Design the rear part of the fairing at the tip of a drone's washing lance. It slides on from the front, passes the nozzle's 50 N recoil back to the lance, and lines up the front part, which centres the nozzle.

Distances are from its rear end. The lance is a 32 mm carbon tube that ends at 85 mm. A plastic bush closes it, with a 31.8 mm flange to 88 mm, chamfered 1.5 mm at 45° at its front rim. A 3.9 mm hole under the tube at 72 mm leads to a screw pilot in the bush. The water pipe runs on along the axis; its 14 mm end must pass through.

The front part meets this one in a V-shaped seam, seen from the side: 195 mm at the axis, 175 mm at 15 mm above and below. It has a 19.3 mm bore, 201.5 mm from the datum at its bottom.

Outdoors, wet; 100 a year.

Recoil only presses the piece against the lance, so plastic is enough. ASA stands the sun, and printing suits a faceted hollow shape at 100 a year.

Inside, a 32.2 mm bore slides over the tube. At 86 mm it closes in a short cone that bears on the bush's chamfered flange; this is where the recoil passes. From there the bore narrows gently to 14.6 mm at 148 mm, which lets the pipe's end through and prints upright without support.

At the front a 19 mm spigot stands out of the V seam and ends at 201 mm. It centres the front part in its 19.3 mm bore and stops 0.5 mm short of the bottom, so the seam closes first.

A 3.5 mm screw from below keeps the sleeve from turning. Its 2.9 mm high head sits in a pocket 2.3 mm deep, so 0.6 mm of it stands out. Outside, the facets swell to 68 × 46 mm near the rear and taper forward.

CAD program (build123d, mm):

```python
"""Tip sleeve. z runs forward along the lance from the sleeve's rear end; y points up in use."""

from typing import NamedTuple
from build123d import *

Y = Vector(0, 1, 0)
SIDES = (1, -1)
ON_BASE = (Align.CENTER, Align.CENTER, Align.MIN)
G_QUARTER = 13.157  # G1/4 to ISO 228, as on pressure washer fittings
PITCH = {2: 0.4, 3: 0.5, 4: 0.7, 5: 0.8, 6: 1, 12: 1.75, 50: 2, G_QUARTER: 1.337}
LEAD_IN = 0.5
LANCE_D = 32
LANCE_FROM = -730
BUSH_FLANGE = 3
PIPE_END_D = 14
PIPE_END_PLAY = 0.4
TIP_FROM, TIP_SEAM, TIP_CHEVRON = -645, 195, 21
TIP_ROWS = [(0, 19.5, 19.5, 8, 8), (41, 34, 23, 3, 7), (195, 22, 17, 2, 4.5), (247, 14, 11.5, 2, 4)]
TIP_SCREW_AT, TIP_PILOT = 72, 19


class Drilling(NamedTuple):
    """A round hole. kind: through, blind, flat (flat bottom), ream, tap (blind) or tap through."""
    at: tuple
    along: Vector
    d: float
    depth: float
    kind: str = "through"

    @property
    def core_depth(self):
        return self.depth + 2 * PITCH[self.d]


def rod(at, along, d, length, mode=Mode.ADD):
    with Locations(Plane(at, z_dir=along)):
        Cylinder(d / 2, length, align=ON_BASE, mode=mode)


def drill(holes):
    for hole in holes:
        rod(hole.at, hole.along, hole.d, hole.depth, Mode.SUBTRACT)
        if hole.kind == "tap":
            rod(hole.at, hole.along, round(hole.d - PITCH[hole.d], 1), hole.core_depth, Mode.SUBTRACT)


def outline(points, radius=0, on=Plane.XY):
    """A sketch through corners (x, y) or (x, y, own radius)."""
    area = sum(a[0] * b[1] - b[0] * a[1] for a, b in zip(points, [*points[1:], points[0]]))
    with BuildSketch(on) as sketch:
        Polygon(*[p[:2] for p in points][::1 if area > 0 else -1], align=None)
        for x, y, *own in points:
            if r := own[0] if own else radius:
                fillet(sketch.vertices().sort_by_distance((x, y, 0))[0], r)
    return sketch.sketch


def level(z):
    return Plane.XY.offset(z)


def whole(half):
    """The outline whose half at x >= 0 is given; a point on the middle of a straight edge is dropped."""
    kept = [p for p, near in zip(half, [half[1], *half[:-1]]) if p[0] or p[1] != near[1]]
    return kept + [(-p[0], *p[1:]) for p in reversed(kept) if p[0]]


def spin(outside, inside=None, mode=Mode.ADD):
    """Revolves about z the section between two lists of (diameter, z) that run the same way."""
    inside = inside or [(0, outside[0][1]), (0, outside[-1][1])]
    revolve(outline([(d / 2, *rest) for d, *rest in [*outside, *reversed(inside)]], on=Plane.XZ), Axis.Z, mode=mode)


TIP_TUBE = TIP_FROM - LANCE_FROM
BUSH_BORE = PIPE_END_D + PIPE_END_PLAY


def tip_body(mode):
    """The faceted tip, behind (SUBTRACT) or ahead of (INTERSECT) its chevron seam."""
    slope = TIP_CHEVRON / TIP_ROWS[2][2]
    with BuildPart() as part:
        loft([outline(whole([(ridge, -h), (w, -flat), (w, flat), (ridge, h)]), on=level(z)) for z, w, h, flat, ridge in TIP_ROWS], ruled=True)
        extrude(outline(whole([(2, TIP_SEAM), (15, TIP_SEAM - 16 * slope), (30, TIP_SEAM - 16 * slope), (30, 260)]), on=Plane.YZ), 40, both=True, mode=mode)
    return part.part


TIP_SCREW_SEAT = 19.5

(z0, w0, h0, *_), (z1, _, h1, *_) = TIP_ROWS[1:3]
bore, seat = LANCE_D + 0.2, TIP_TUBE + BUSH_FLANGE
with BuildPart() as part:
    add(tip_body(Mode.SUBTRACT))
    spin([(TIP_PILOT, TIP_SEAM - TIP_CHEVRON), (TIP_PILOT, TIP_SEAM + 5), (TIP_PILOT - 2, TIP_SEAM + 6)])
    spin([(bore + 1, 0), (bore, LEAD_IN), (bore, seat - 1.7), (bore - 3.4, seat), (BUSH_BORE + 0.2, seat + 60), (BUSH_BORE + 0.2, TIP_SEAM + 6)], mode=Mode.SUBTRACT)
    for side in SIDES:
        rod((side * 2.4, h0 + 0.2, z0 - 2), Vector(0, h1 - h0, z1 - z0), 2, z1 - z0, Mode.SUBTRACT)
        rod((side * (w0 - 11), 9, z0 - 5), Y, 6, 12, Mode.SUBTRACT)
    drill([Drilling((0, -TIP_SCREW_SEAT, TIP_SCREW_AT), Y, 3.9, 6), Drilling((0, -TIP_SCREW_SEAT, TIP_SCREW_AT), -Y, 7.5, 6)])

result = part.part
```
